- Seals a removable cover over an opening in the sloping rear of an outdoor electronics housing; splashing water, IP54.
- The opening is 510 by 164 mm with 6 mm corners; its centre is the datum.
- Twelve cover screws stand on 7.1 mm posts, in lines 19 mm outside the opening's edges and up to 137 mm apart.
- The posts stop the cover 7 mm from the housing's face.
- The cover is 2.3 mm aluminium, comes off for service and should take the seal with it.
- 1,000 a year.

The posts fix the gap at 7 mm, so the seal's thickness sets its squeeze. Closed-cell foam 10 mm thick is pressed by 30%: enough to follow a thin cover between screws 137 mm apart, without bowing it much.

The band has to fit between the opening and the posts, whose near sides are 15.4 mm from the edge. I start it 1 mm outside the opening, so that it does not hang into the hole, and make it 12 mm wide. That leaves about 2.4 mm to the posts, and no screw pierces the seal.

A steel-rule die cuts the frame in one piece, 536 by 190 mm outside, so there is no joint to leak. It is stuck to the cover and leaves with it.

The part in OpenSCAD (millimetres):

```openscad
// Service gasket.

$fn = 96;

SERVICE_SIZE = [510, 164];
SERVICE_SEAL = 12;
FOAM_T = 10;

eps = 0.01;

module service_outline(margin = 0) {
    r = 6 + margin / 3;
    offset(r)
        square([for (size = SERVICE_SIZE) size + 2 * margin - 2 * r], center = true);
}

module gasket() {
    difference() {
        linear_extrude(FOAM_T)
            service_outline(SERVICE_SEAL + 1);
        translate([0, 0, -eps])
            linear_extrude(FOAM_T + 2 * eps)
                service_outline(1);
    }
}

gasket();
```
